The main brush of a floor robot needs a core to carry its bristles. Positions are along its axis from the middle, left positive.

- Carries three bristle strips and three rubber blades, glued on between −70 and 70 mm. Their tips turn at up to 19.4 mm radius.
- Left end: a ball bearing 16 x 8 x 5 mm, from 70 to 75 mm, must stay in the core. The fixed cap's wide part starts at 75.8 mm.
- Right end: a driving square, 5.6 mm at its root at −76.2 mm and 5.49 mm near the tip. It ends at −69.2 mm and may have a gate mark of 0.6 mm.
- To take it out, the owner shifts it 7.2 mm to the left, where its end enters a slot 20.2 mm wide.
- 1,400 rpm; 0.15 N·m when jammed.
- Hair, grit and damp; 400,000 a year.

The slot decides the diameter: 20 mm, the most that slides into it. ABS takes the glue and the small drive load.

A solid bar would sink and warp, so the core is a tube. Its bore tapers from 15.0 mm at the bearing to 12.6 mm at the far end, for a pin 137 mm long. The walls come out at 2.5 to 3.7 mm, and at 2 mm round the bearing.

The bearing sits in a 15.92 mm seat against the step to the bore. A rim, moulded upright, is then staked hot over its outer ring. It ends 0.55 mm high, 0.25 mm short of the cap.

At the right, a 13 mm stub holds a square socket with 0.13 mm of play. Its floor is 0.7 mm beyond the driver's tip, clear of the gate mark. They overlap by 6.6 mm, so the 7.2 mm shift frees the roller. A jam presses the faces with only 0.75 x 150 / (2.8² x 5.8) = 2.5 MPa.

The mould parts through the axis, with a slide at each end.

The model, in build123d:

```python
"""Roller core."""

import math
from build123d import *

DRAFT = 0.5
BEARING_D = 16.0
BEARING_W = 5.0
CORE_R = 10.0
BRISTLE_L = 70.0
SQUARE = 5.6
ROLLER_STUB = 5.8


def outline(points):
    """A flat face through corners (x, y) or (x, y, radius)."""
    face = Face(Wire.make_polygon([p[:2] for p in points]))
    for x, y, r in (p for p in points if len(p) == 3 and p[2]):
        face = face.fillet_2d(r, [min(face.vertices(), key=lambda v: math.hypot(v.X - x, v.Y - y))])
    return face if face.normal_at().Z > 0 else Face(Wire([e.reversed() for e in face.outer_wire().order_edges()[::-1]]))


def rounded(x0, x1, y0, y1, r=0.0):
    (x0, x1), (y0, y1) = sorted((x0, x1)), sorted((y0, y1))
    return outline([(x0, y0, r), (x1, y0, r), (x1, y1, r), (x0, y1, r)])


def prism(face, z0, z1, draft=DRAFT):
    """The face at z0, drawn to z1 and narrowing with the draft."""
    face = face if face.normal_at().Z > 0 else -face
    solid = Solid.extrude_taper(face, (0, 0, abs(z1 - z0)), draft) if draft else Solid.extrude(face, (0, 0, abs(z1 - z0)))
    return (solid if z1 > z0 else solid.mirror(Plane.XY)).moved(Location((0, 0, z0)))


def block(x0, x1, y0, y1, z0, z1, r=0.0, draft=DRAFT):
    """A block with these sizes at z0 that narrows toward z1."""
    return prism(rounded(x0, x1, y0, y1, r), z0, z1, draft)


def pocket(x0, x1, y0, y1, z0, z1, r=0.0, draft=DRAFT):
    """A room with these sizes at its floor z0 that widens toward its mouth z1."""
    (x0, x1), (y0, y1), more = sorted((x0, x1)), sorted((y0, y1)), abs(z1 - z0) * math.tan(math.radians(draft))
    return block(x0 - more, x1 + more, y0 - more, y1 + more, z1, z0, r and r + more, draft)


def peg(start, way, length, d, draft=0.0):
    """A pin or hole from start along way; d holds at its far end."""
    plane = Plane(start, z_dir=way)
    return Solid.make_cone(d / 2 + length * math.tan(math.radians(draft)), d / 2, length, plane) if draft else Solid.make_cylinder(d / 2, length, plane)


def turned(points):
    """A section (r, z), turned about z with its seam toward +y."""
    return Solid.revolve(Plane.YZ * outline(points), 360, Axis.Z)


def roller_bores():
    """The core's bore with the bearing seat at its left end, and the square socket at its right end."""
    half = SQUARE / 2
    socket = pocket(-half, half, -half, half, 0, ROLLER_STUB + 2.5).moved(Plane((1.5 - BRISTLE_L, 0, 0), x_dir=(0, 1, 0), z_dir=(-1, 0, 0)).location)
    return [peg((BRISTLE_L + BEARING_W, 0, 0), (-1, 0, 0), BEARING_W, BEARING_D - 0.08, DRAFT), peg((BRISTLE_L, 0, 0), (-1, 0, 0), 2 * BRISTLE_L - 3, 12.6, DRAFT), socket]


def bearing_lip(staked):
    """The rim of a bearing's seat, moulded upright and staked hot over the outer ring."""
    inner, outer, high = BEARING_D / 2 + (-0.8 if staked else 0.05), BEARING_D / 2 + 1, 0.55 if staked else 1.0
    return turned([(inner, 0), (outer, 0), (outer - 0.04, high), (inner + 0.04, high)])


staked = True

with BuildPart() as core:
    with BuildSketch(Plane.YZ.offset(-BRISTLE_L)):
        Circle(CORE_R)
    extrude(amount=2 * BRISTLE_L + BEARING_W)
    add(peg((-BRISTLE_L, 0, 0), (-1, 0, 0), ROLLER_STUB, 13, 2))
    add(roller_bores(), mode=Mode.SUBTRACT)
    add(bearing_lip(staked).rotate(Axis.Y, 90).moved(Location((BRISTLE_L + BEARING_W, 0, 0))))

result = core.part
```
